The torch's hose pack hangs from a spring balancer, and something has to hold that balancer out in front of the boom.

The support is a steel hub 60 mm across with a flat top and an upright M12 thread in its middle: our datum. The fitter sets the direction once and clamps it there. The balancer hangs 860 mm out. It has an M8 stem with a shoulder that bears from below and 35 mm of stem above it.

The balancer weighs 0.7 kg and its cord carries up to 4 kg. The cord swings to all sides as the torch moves, so the pull isn't always plumb. The hanging point shouldn't sag more than 5 mm. Spatter and dust; 60 a year.

A pull that swings to all sides wants equal stiffness both ways, so I use square tube, 25 x 25 x 3 mm, in S355. Sawn to length and drilled, it needs no welding.

The tube is 965 mm long: 885 mm forward of the hub and 80 mm behind. A 13 mm hole takes the M12 screw and a 9 mm hole at 860 mm takes the stem. Both go through top and bottom. The 25 mm height leaves 10 mm of stem for a nut. Loose spacers inside the tube keep the walls from being crushed.

The load is 4.7 x 9.81 = 46 N. It bends the tube by 46 x 860³ / (3 x 210,000 x 19,600) = 2.4 mm. At the hub, with the tube's own weight, the moment is 47 N·m. The 13 mm hole leaves a section modulus of about 800 mm³, so the stress is 59 N/mm².

The jib is powder coated.

The model, in CadQuery:

```python
"""Jib. x runs forward; the origin is on the hub's axis at the tube's mid-height, 12.5 mm above the hub's top."""

import cadquery as cq

CLEAR = {3: 3.4, 4: 4.5, 5: 5.5, 6: 6.6, 8: 9, 10: 11, 12: 13.5, 16: 17.5, 20: 22}
JIB_SIDE = 25
JIB_WALL = 3
JIB_LENGTH = 885
JIB_TAIL = 80
JIB_EYE = JIB_LENGTH - 25


def bar(side, radius):
    """Square bar with rounded edges, over the jib's whole length."""
    return (
        cq.Workplane("YZ", origin=(-JIB_TAIL, 0, 0))
        .rect(side, side)
        .extrude(JIB_TAIL + JIB_LENGTH)
        .edges("|X")
        .fillet(radius)
    )


def bore(diameter, x):
    """Upright cylinder through both walls of the tube."""
    return (
        cq.Workplane("XY", origin=(x, 0, 0))
        .circle(diameter / 2)
        .extrude(JIB_SIDE, both=True)
    )


jib = (
    bar(JIB_SIDE, 1.5 * JIB_WALL)
    .cut(bar(JIB_SIDE - 2 * JIB_WALL, 0.5 * JIB_WALL))
    .cut(bore(13, 0))
    .cut(bore(CLEAR[8], JIB_EYE))
)

result = jib
```
